Under a toy's gearbox, one crank swings two wooden levers to make it walk, at 45 rpm. Please design it; 20,000 a year.

Heights are from the crank's lower face, which is flush with the end of a 3 mm knurled steel shaft. The shaft must be fixed in the crank. The gearbox floor starts at 3 mm and has an 8.8 mm bearing hole up to 5.8. At 6 mm lies an acetal gear wheel, free on the shaft and pressed down by a spring, with 20 N as it rides over. It has four radial pockets with 45° sides, 0.8 mm deep, from 2.2 to 4.2 mm off the axis. The wheel must drive the crank through these, and ride over when a leg is held: at 0.1 N·m greased, 0.17 dry.

The levers are 3 mm thick and lie with their middles 2 and 5.8 mm below the crank. Their slots are 5.4 mm wide, and the throw is 9 mm. A plate lies 7.7 mm below.

Bearing, clutch half and crank pin all turn together about one axis, so one moulding can be all three. PA6 is tough enough for the pin and slides well on the acetal wheel as the clutch slips.

The pin is the critical place. At 0.17 N·m it pushes with 19 N in mid-stroke (more near the ends, which is to be tested), and on the far lever that acts 5.8 mm from the disc. The pin is 5 mm across at its root, with a core of about 2.2 mm: 110 N·mm over 12 mm³ is 9 MPa. The core keeps the wall near 1.5 mm, so it doesn't sink. The pin is 7.1 mm long, which leaves 0.6 mm to the plate below.

The disc is 23.4 mm across, just enough to surround the pin's root, and 2.7 mm thick, 0.3 mm clear of the gearbox. The journal is 8.6 mm, with 0.2 mm of play. On its end stand four dogs, 0.7 mm high with 45° flanks. The 2.9 mm bore takes the knurled shaft as a press fit.

CAD program (CadQuery, mm):

```python
"""Crank."""

from math import radians, tan
import cadquery as cq

THROW = 9  # swings the far lever, and the toy's head on it, 13 degrees each way
CRANK_PIN_D = 5
WALL = 1.5
DRAFT = 1
CRANK_Z, CRANK_D, CRANK_T, JOURNAL_D, CRANK_PIN_L = 62, 23.4, 2.7, 8.6, 7.1
OUTPUT_Z = 68
DOGS, DOG_W, DOG_H, DOG_FLANK = 4, 2.2, 0.7, 45  # under 20 N the clutch slips at 0.1 N m greased and 0.17 dry; the motor stalls at 0.22
SHAFT_D = 3


def post(place, d, tip, root, draft=DRAFT):
    """A round boss (or cored hole) of that diameter at the tip, which widens toward the root."""
    wide = d / 2 + abs(root - tip) * tan(radians(draft))
    low, high = (wide, d / 2) if root < tip else (d / 2, wide)
    x, y = place
    return cq.Workplane(obj=cq.Solid.makeCone(low, high, abs(root - tip), cq.Vector(x, y, min(tip, root))))


def dogs(z, play):
    """The clutch's teeth, or with play their pockets. Their sloping flanks lift the wheel when a leg is held."""
    low = DOG_W / 2 + play / 5
    high = low - (DOG_H + play) * tan(radians(DOG_FLANK))
    dog = (
        cq.Workplane("YZ", origin=(SHAFT_D / 2 + 0.8 - play, 0, 0))
        .polyline([(low, z), (high, z + DOG_H + play), (-high, z + DOG_H + play), (-low, z)])
        .close()
        .extrude((JOURNAL_D - SHAFT_D) / 2 - 1 + 2 * play)
    )
    return [dog.rotate((0, 0, 0), (0, 0, 1), n * 360 / DOGS) for n in range(DOGS)]


top = OUTPUT_Z - CRANK_Z
crank = (
    cq.Workplane("XY")
    .circle(CRANK_D / 2)
    .extrude(CRANK_T)
    .union(cq.Workplane("XY").circle(JOURNAL_D / 2).extrude(top))
)
for dog in dogs(top, 0):
    crank = crank.union(dog)
crank = (
    crank.union(post((0, THROW), CRANK_PIN_D - 0.1, -CRANK_PIN_L, 0, draft=0.5))
    .faces("<Z")
    .edges()
    .chamfer(0.4)
    .cut(post((0, THROW), 2, WALL - CRANK_PIN_L, CRANK_T))
    .cut(cq.Workplane("XY").circle((SHAFT_D - 0.1) / 2).extrude(top))
)

result = crank
```
